The castings of a machining robot have round hand holes, 92 mm across, through which cables are reached during assembly and service. Each opens in a flat boss 134 across, with six M5 threads on a circle of 112. We want one lid that fits all five holes on an arm, 200 lids a year. Coolant and chips hit it from any side, and the arm has to reach IP65; there is no pressure behind it.

A flat disc does the job, since the boss already gives it a flat seat. It is 130 mm across, which leaves 2 mm of the boss showing all round and hides small errors of the casting.

Six holes of 5.5 on the 112 circle match the threads. Between the hand hole and the screw holes lies an unbroken band 7 mm wide for a bead of flange sealant. The screws are 56 apart, and a thickness of 4 mm keeps the disc flat between them, so that the bead is pressed evenly.

Mild steel is laser-cut with its holes in one pass and powder-coated against the coolant. The disc has no top or bottom and no left or right, so one part serves every hole.

The model, in CadQuery:

```python
"""Access cover."""

import cadquery as cq

CLEARANCE = {3: 3.4, 4: 4.5, 5: 5.5, 6: 6.6, 8: 9, 10: 11, 12: 13.5, 16: 17.5, 20: 22}

ACCESS = dict(d=130, t=4, screw_circle=112, screws=6)


def cover_plate(d, screw_circle, screws, t, m=5):
    """A flat round cover."""
    return (
        cq.Workplane("XY")
        .circle(d / 2)
        .polarArray(screw_circle / 2, 90, 360, screws)
        .circle(CLEARANCE[m] / 2)
        .extrude(t)
    )


def make_access_cover():
    return cover_plate(**ACCESS)


result = make_access_cover()
```
